Enclosure behind the mains switch of a test console, above the operator's knees.

- Datum: the switch's centre line; y from the cabinet's front face, heights from the underside of two frame rails.
- The rails cross above at y = 0 to 30 and y = 610 to 640. They are earthed mild steel.
- Front: a steel plate 50 x 50 x 2 mm at y = 0 to 2, centred 25 mm below the rails and welded to the enclosure. Its rocker switch reaches back to y = 33, tags included.
- Rear: a push-in plastic cap, whose flange seats at y = 640, with a ribbed plug 46.04 mm square and 12 mm deep.
- An 8 mm cable leaves on the right through an M16 gland. The gland's steel nut, 20 mm across flats, is welded to the inside of the wall. The wires need room to bend behind the tags.
- A tray bracket stands 28 mm left of the centre line; a screw head on it comes to 25.25 mm.
- Carries 115 V, 6.2 A. Touchable metal must be earthed; knees may knock it.
- 60 a year.

Live tags have to be shut in on all sides, and the enclosure itself must be earthed. A closed steel tube does both: welded to the earthed rails, it needs no earth wire of its own.

The tube is 50 x 50 mm with a 2 mm wall. It matches the switch plate outside, and its 46 mm opening grips the cap's 46.04 mm plug. Centred on the datum, its left side would stay 3 mm clear of the tray bracket, but only 0.25 mm clear of the screw head. That is too little: the tube may come 0.5 mm over size, which is 0.25 mm on each side, and coat and welding take more. The tube is therefore welded to the rails 2 mm further right, which leaves 2.25 mm at the screw head and 5 mm at the bracket. The switch plate's designer is asked to move plate and switch by the same 2 mm, so that they stay centred on the tube. The datum itself does not move with them: it stays 28 mm from the tray bracket.

It is 638 mm long, from the back of the switch plate to the rear face. It therefore lies under both rails and is held at both ends when a knee strikes it. A short box would hang from the front rail alone.

The only feature is a 16.2 mm hole for the gland, in the right wall, 88 mm from the front end. The tags end 31 mm inside the tube, which leaves 49 mm to the hole's edge for bending the wires.

S235 tube is sawn and drilled, then coated after welding. The gland's nut is welded in before the switch plate closes the front, as no spanner reaches it afterwards, and its thread is plugged for the coating.

The model, in FreeCAD:

```python
"""Mains duct.

The origin is on the tube's axis at its front end: 2 mm to the right of the datum,
to clear the screw head on the tray bracket, 2 mm behind the cabinet's front face
and 25 mm below the underside of the rails.
x runs to the right, y to the rear and z up.
"""

import FreeCAD as App
import Part
from FreeCAD import Vector

THICK_SHEET = 2
CAB_D = 640
DUCT, DUCT_WALL, GLAND_HOLE = 50, 2, 16.2  # hole for a cable gland M16
X = Vector(1, 0, 0)


def rounded_bar(w, h, length, radius):
    """A bar along y, centred on the axis, with its long edges rounded."""
    bar = Part.makeBox(w, length, h, Vector(-w / 2, 0, -h / 2))
    long_edges = [e for e in bar.Edges if e.BoundBox.YLength > length / 2]
    return bar.makeFillet(radius, long_edges)


def box_tube(w, h, length, wall):
    outside = rounded_bar(w, h, length, wall + 1)
    inside = rounded_bar(w - 2 * wall, h - 2 * wall, length, 1)
    return outside.cut(inside)


duct = box_tube(DUCT, DUCT, CAB_D - THICK_SHEET, DUCT_WALL)
# from the middle of the duct out through its right wall
duct = duct.cut(Part.makeCylinder(GLAND_HOLE / 2, DUCT, Vector(0, 88, 6), X))

result = duct
Part.show(result)
```
